What keeps a solder spool from walking off its axle? That is this piece. The axle is horizontal, 18.8 mm in diameter and fixed at one end. The spool has a 19 mm bore, 64 mm flanges and weighs 0.78 kg; it turns freely on the axle as wire is pulled off.

With the spool against the axle's shoulder, 12 mm of axle stands free beyond it, the last millimetre chamfered. Your piece goes there, about 0.2 mm off the spool, and must not turn or slide when the spool rubs on it. The load is a sideways nudge of a few newtons. Operators change spools with an ordinary hex key, so it has to come off and go on many times. There is free space around it. One for each machine, 200 a year.

The load is small and the piece is handled often, so it is a plain ring with one clamping screw. It is turned from 6061-T6 bar and anodised.

The bore is 19 mm, 0.2 mm over the axle, and slides on without care. The outside is 28 mm: it overlaps the spool's bore by 4.5 mm all round and stays well inside the flanges. The same 4.5 mm is the wall for the radial M4 thread, which gives six turns at 0.7 mm pitch.

A length of 8 mm fits the free end of the axle and leaves nearly 4 mm to spare, so the ring sits fully on the cylinder and not on its chamfer. The screw is in the middle of that length. Both outer edges have 0.4 mm chamfers for the hand.

The part in build123d (millimetres):

```python
"""Spool collar."""

from typing import NamedTuple
from build123d import *

X = Vector(1, 0, 0)
Z = Vector(0, 0, 1)
PITCH = {2.5: 0.45, 3: 0.5, 4: 0.7, 5: 0.8, 6: 1.0}  # ISO metric coarse
LEAD_IN = 0.4  # chamfer at the mouth of a seat
POINT = 0.3  # length of a drill's point, in diameters


class Bore(NamedTuple):
    """A hole that starts at a point and runs along a direction; kind is drill, tap or ream; sink is a counterbore's diameter and depth."""
    kind: str
    d: float
    depth: float
    at: Vector
    way: Vector
    through: bool = False
    sink: tuple = ()
    fine: float = 0

    @property
    def pitch(self):
        return self.fine or PITCH[self.d]

    @property
    def drill(self):
        return {"drill": self.d, "ream": round(self.d - 0.15, 2)}.get(self.kind) or self.d - self.pitch

    @property
    def drilled(self):
        return self.depth + (0 if self.kind == "drill" or self.through else 1 if self.kind == "ream" else 3 * self.pitch)


def bores(kind, d, depth, way, *points, **more):
    return [Bore(kind, d, depth, Vector(p), way, **more) for p in points]


def facing(at, z, x=None):
    return Location(Plane(Vector(at), x_dir=x, z_dir=z))


SPOOL_BORE = 19
COLLAR_D = 28
COLLAR_L = 8
COLLAR_HOLES = {
    "bore": bores("drill", SPOOL_BORE, COLLAR_L, -Z, (0, 0, COLLAR_L), through=True),
    "set": bores("tap", 4, COLLAR_D / 2 - 6, -X, (COLLAR_D / 2, 0, COLLAR_L / 2), through=True),
}


def outline(*corners):
    """A face through (x, y) corners; a third number rounds that corner."""
    face = Face(Wire.make_polygon([c[:2] for c in corners]))
    for x, y, *radius in corners:
        if radius:
            face = face.fillet_2d(radius[0], [face.vertices().sort_by_distance((x, y, 0))[0]])
    return face if face.normal_at().Z > 0 else -face


def spin(*profile, mode=Mode.ADD):
    """Revolves a closed (r, z) profile about z."""
    revolve(Plane.XZ * outline(*profile), Axis.Z, mode=mode)


def turn(profile):
    spin((0, profile[0][1]), *profile, (0, profile[-1][1]))


def drill(table):
    """Cuts a table of bores; threads are drawn at their major diameter, and blind holes end in the drill's point."""
    for b in (b for group in table.values() for b in group):
        r, core = b.d / 2, b.drill / 2
        mouth = [(b.sink[0] / 2, 0), (b.sink[0] / 2, b.sink[1]), (r, b.sink[1])] if b.sink else [(r + LEAD_IN, 0), (r, LEAD_IN)] if b.kind == "ream" else [(r, 0)]
        end = [(0, b.depth)] if b.through else [(core, b.depth), (core, b.drilled)] * (b.kind != "drill") + [(0, b.drilled + POINT * b.drill)]
        with Locations(facing(b.at, b.way)):
            add(Solid.revolve(Plane.XZ * outline((0, 0), *mouth, (r, b.depth), *end), 360, Axis.Z), mode=Mode.SUBTRACT)


def sleeve_profile(d, length, edge=0.4):
    return [(d / 2 - edge, 0), (d / 2, edge), (d / 2, length - edge), (d / 2 - edge, length)]


with BuildPart() as collar:
    turn(sleeve_profile(COLLAR_D, COLLAR_L))
    drill(COLLAR_HOLES)

result = collar.part
```
